Where a robot's forearm enters its elbow, a lip seal must keep water out and grease in. This part holds that seal, and is the visible collar of the joint.

Datum: the elbow's end face, z = 0, with z toward the forearm.
- Elbow: nearly round here, about 136 mm across.
- Bearing cap on that face: 133 mm across and 4 thick. Twenty M3 threads lie under it on a 127 mm circle, from 9° in steps of 18°. Sixteen hold the cap alone, with heads 5.5 mm wide and 3 high. The four at 45°, 135°, 225° and 315° are free to hold this part too, and must still clamp the cap.
- Seal: 100 x 115 x 8 mm, lip on a 100 mm track that turns at 375°/s.
- In normal running, tilt on the joint of up to 300 N m loads each M3 with about 470 N.
- IP65, hose-down. 800 a year.

Everything here is round and must be concentric with the bearing, so it is turned from thick aluminium tube, drilled from both faces and painted on the outside only. The bores, the underside and the screws' seats are masked: 0.07 mm of paint in the foot's bore would use up its play on the cap.

The foot fits over the cap: a 133.14 mm bore, 3.7 mm deep, centres the ring on the cap's rim. The outside is 137 mm, to meet the elbow's edge, which leaves a skirt just under 2 mm thick. It should carry no load, so it ends 0.3 mm short of the elbow, at z = 0.3. If it were as deep as the cap is thick, then with 0.1 mm of tolerance on each it could stand on the elbow while the ring is still 0.2 mm off the cap, and the four screws wouldn't clamp the cap. With the same tolerances, the shorter skirt stays at least 0.1 mm clear.

Above the cap a 115 mm seat takes the seal over its full 8 mm. A lip of 102 mm bore closes the front, 1 mm clear of the turning track. The ring has no gasket of its own, and water could creep under its foot and down its screw holes, behind the seal. So liquid gasket goes between ring and cap and under the four screw heads. It also fills, all round, the 0.3 mm gap that the skirt leaves over the elbow; otherwise the hose would reach the joint under the cap.

Four M3 go through ring and cap. Their heads are sunk 8 mm, onto 4 mm of metal, so that they clamp both. Sixteen shallow pockets in the underside, 3.3 mm deep, clear the cap's own heads. The ring is 15.7 mm high, up to z = 16, with a 7 mm bevel toward the forearm.

CAD program (build123d, mm):

```python
"""Blue ring."""

import math
from dataclasses import dataclass
from build123d import *

STOCK = 2  # machining stock on castings
WIDE_FIT = 0.14
LEAD = 0.5  # lead-in chamfer
PITCH = {3: 0.5, 4: 0.7, 5: 0.8, 6: 1, 8: 1.25, 10: 1.5, 12: 1.75, 16: 1.5}
CLEARANCE = {3: 3.4, 4: 4.5, 5: 5.5, 6: 6.6, 8: 9, 10: 11, 12: 13}
CAP_HEAD = {3: (5.5, 2.5), 4: (7, 3), 5: (8.5, 4), 6: (10, 5), 8: (13, 6), 10: (16, 8), 12: (18, 10)}  # ISO 4762: head, key
SUBTRACT = Mode.SUBTRACT
CENTRE = (0, 0)


def spot(side, place, level):
    k = "XYZ".index(side[1])
    return Vector(*place[:k], level, *place[k:])


def sign(side):
    return 1 if side[0] == "+" else -1


def facing(side, place=CENTRE, level=0):
    """A frame on that spot whose z points to that side."""
    return Location(Plane(spot(side, place, level), x_dir=spot(side, (1, 0), 0), z_dir=spot(side, CENTRE, sign(side))))


def polar(radius, angle, centre=CENTRE):
    return (centre[0] + radius * math.cos(math.radians(angle)), centre[1] + radius * math.sin(math.radians(angle)))


def bolt_circle(diameter, count, start=0, centre=CENTRE):
    return [polar(diameter / 2, start + 360 * k / count, centre) for k in range(count)]


def corners(half_u, half_v, centre=CENTRE):
    return [(centre[0] + a * half_u, centre[1] + b * half_v) for a, b in ((-1, -1), (1, -1), (1, 1), (-1, 1))]


def rounded_box(u0, v0, u1, v1, radius):
    return [(u, v, radius) for u, v in corners((u1 - u0) / 2 - radius, (v1 - v0) / 2 - radius, ((u0 + u1) / 2, (v0 + v1) / 2))]


def band(circles, inset=0):
    """An outline is a band drawn anticlockwise round circles (u, v, radius); a negative radius is a hollow.
    Gives its arcs, set in by inset, as (centre, radius, first angle, sweep). Straight lines join them."""
    normals = []
    for (u0, v0, r0), (u1, v1, r1) in zip(circles, circles[1:] + circles[:1]):
        normals.append(math.degrees(math.atan2(v1 - v0, u1 - u0) - math.acos((r0 - r1) / math.hypot(u1 - u0, v1 - v0))))
    arcs = []
    for (u, v, r), before, after in zip(circles, normals[-1:] + normals[:-1], normals):
        sweep = (after - before) % 360 if r > 0 else -((before - after) % 360)
        radius, centre = r - inset, (u, v)
        if r > 0 and radius < 1:
            centre, radius = polar((radius - 1) / math.cos(math.radians(sweep / 2)), before + sweep / 2, centre), 1
        arcs.append((centre, radius, before, sweep))
    return arcs


def outline(side, level, circles, inset=0):
    arcs = [[spot(side, polar(r, first + sweep * k / 2, centre), level) for k in range(3)] for centre, r, first, sweep in band(circles, inset)]
    return Wire([edge for arc, after in zip(arcs, arcs[1:] + arcs[:1]) for edge in (Edge.make_three_point_arc(*arc), Edge.make_line(arc[2], after[0]))])


def prism(side, circles, start, end, inset=0):
    return Solid.extrude(Face(outline(side, start, circles, inset)), spot(side, CENTRE, end - start))


def turned(profile, side="+Z", place=CENTRE):
    """A body of revolution from (radius, level) corners."""
    wire = Wire.make_polygon([spot(side, (place[0] + r, place[1]), level) for r, level in profile])
    return Solid.revolve(Face(wire), 360, Axis(spot(side, place, 0), spot(side, CENTRE, 1)))


def stepped(outside, inside=()):
    """A turned profile with lead-in chamfers. outside and inside are (diameter, from, to) steps along z."""
    def run(steps, way):
        points = [p for d, a, b in steps for p in ((d / 2, a), (d / 2, b))]
        out = []
        for k, (r, z) in enumerate(points):
            other = points[k + 1 if k % 2 else k - 1][0] if 0 < k < len(points) - 1 else r - way * 9
            lead = min(LEAD, 0.4 * abs(other - r))
            edge = [(r - way * lead, z), (r, z + (-lead if k % 2 else lead))]
            out += edge[::-1 if k % 2 else 1] if (r - other) * way > 0 else [(r, z)]
        return out
    return run(outside, 1) + (run(inside, -1)[::-1] if inside else [(0, outside[-1][2]), (0, outside[0][1])])


@dataclass(frozen=True)
class Skim:
    """A face, milled flat over a box of (u0, v0, u1, v1)."""
    name: str
    side: str
    level: float
    box: tuple
    stock: float = STOCK + 1

    def solids(self):
        u0, v0, u1, v1 = self.box
        return [prism(self.side, rounded_box(u0 - 9, v0 - 9, u1 + 9, v1 + 9, 1), self.level, self.level + sign(self.side) * 30)]


@dataclass(frozen=True)
class Pocket:
    """An outline sunk from top to floor; width, if given, is how far in from it there is metal."""
    name: str
    side: str
    circles: list
    top: float
    floor: float
    width: float = 0

    def solids(self):
        return [prism(self.side, self.circles, self.floor, self.top + sign(self.side) * 3)]


@dataclass(frozen=True)
class Bore:
    """A round seat from top to floor, with a lead-in; cored is the diameter that is open before it."""
    name: str
    side: str
    place: tuple
    d: float
    top: float
    floor: float
    cored: float = 0
    lead: float = LEAD

    def solids(self):
        way, r = sign(self.side), self.d / 2
        mouth = [(r, self.top - way * self.lead), (r + self.lead, self.top)] if self.lead else [(r, self.top)]
        return [turned([(0, self.floor), (r, self.floor), *mouth, (0, self.top)], self.side, self.place)]


@dataclass(frozen=True)
class Spigot:
    """A round outside, from top down to floor, with a lead-in."""
    name: str
    side: str
    place: tuple
    d: float
    top: float
    floor: float
    width: float = 16

    def solids(self):
        way, r = sign(self.side), self.d / 2
        return [turned([(r, self.floor), (r + self.width, self.floor), (r + self.width, self.top), (r - LEAD, self.top), (r, self.top - way * LEAD)], self.side, self.place)]


@dataclass(frozen=True)
class Holes:
    """Holes that start at level: "drill", "ream" or "tap" (d is then the thread). sink is a counterbore (diameter, height) above level."""
    name: str
    side: str
    places: list
    level: float
    kind: str
    d: float
    depth: float
    sink: tuple = ()
    runout: float = 1  # drilled beyond the reach of a reamer or a tap
    swing: float = 0  # degrees that a jig's holes are turned about the piece's y axis

    @property
    def drill(self):
        return {"tap": round((self.d - PITCH.get(self.d, 0)) / 0.05) * 0.05, "ream": self.d - 0.2, "drill": self.d}[self.kind]

    @property
    def drilled(self):
        return self.depth + {"tap": max(2.5 * PITCH.get(self.d, 0), self.runout), "ream": self.runout, "drill": 0}[self.kind]

    def solid(self):
        r, core = self.d / 2, self.drill / 2
        mouth = [(0, self.sink[1]), (self.sink[0] / 2, self.sink[1]), (self.sink[0] / 2, 0)] if self.sink else [(0, 0)]
        if not self.depth:
            return turned([*mouth, (0, 0)])
        step = [(core, -level) for level in sorted({self.depth, self.drilled}) if core < r]
        return turned([*mouth, (r, 0), (r, -self.depth), *step, (0, -self.drilled - core * math.tan(math.radians(20)))])

    def frames(self, lift=0):
        return [Rot(0, self.swing, 0) * facing(self.side, place, self.level + sign(self.side) * lift) for place in self.places]

    def solids(self):
        hole = self.solid()
        return [frame * hole for frame in self.frames()]

    def threads(self):
        return [{"male": False, "d": self.d, "pitch": PITCH[self.d], "from": list(f.position), "to": list((f * Pos(0, 0, -self.depth)).position)} for f in self.frames()]


def machine(cuts):
    """Takes the features from the piece that is being built: faces, then seats, then holes."""
    for kinds in ((Skim, Pocket, Spigot), Bore, Holes):
        if tools := [solid for cut in cuts if isinstance(cut, kinds) for solid in cut.solids()]:
            add(tools, mode=SUBTRACT)


def through(name, places, level, screw, length, sink=0):
    return Holes(name, "+Z", places, level - sink, "drill", CLEARANCE[screw], length - sink + 1, (CAP_HEAD[screw][0] + 0.5 + 0.5 * (screw > 3), sink + 0.5) if sink else ())


NOSE_BOLTS = bolt_circle(127, 20, 9)  # all hold the bearing's cap; every fifth goes through the blue ring too
RING_BOLTS = NOSE_BOLTS[2::5]
NECK_D = 100


@dataclass(frozen=True)
class Round:
    """A turned piece: (diameter, from, to) steps outside and inside, and what is milled or drilled afterwards."""
    outside: list
    inside: list = ()
    cuts: list = ()

    def profile(self):
        return stepped(self.outside, self.inside)


BEARING_CAP_D = 133
BEARING_CAP_THICK = 4
SKIRT_GAP = 0.3  # the skirt stays off the elbow, so that the ring's screws clamp the cap
RING_SEAL = (NECK_D, 115, 8)
CAP_BOLTS = [place for place in NOSE_BOLTS if place not in RING_BOLTS]
# Liquid gasket goes between ring and cap, under the four screw heads and, all round, into the skirt's gap
BLUE_RING = Round([(137, SKIRT_GAP, 16)], [(BEARING_CAP_D + WIDE_FIT, SKIRT_GAP, BEARING_CAP_THICK), (RING_SEAL[1], BEARING_CAP_THICK, BEARING_CAP_THICK + RING_SEAL[2]), (NECK_D + 2, BEARING_CAP_THICK + RING_SEAL[2], 16)],
                  [through("Screw holes", RING_BOLTS, 16, 3, 16 - BEARING_CAP_THICK, 8), Holes("Room for the cap's screws", "-Z", CAP_BOLTS, BEARING_CAP_THICK + 3.3, "drill", 0, 0, (6, 3.8))])


def blue_ring_profile():
    """The ring's nose is bevelled toward the forearm."""
    points = BLUE_RING.profile()
    (r, _), top = points[2], points[3][1]
    return [*points[:2], (r, top - 7), (r - 7, top), *points[4:]]


with BuildPart() as ring:
    with BuildSketch(Plane.XZ):
        Polygon(*blue_ring_profile(), align=None)
    revolve(axis=Axis.Z)
    machine(BLUE_RING.cuts)

result = ring.part
```
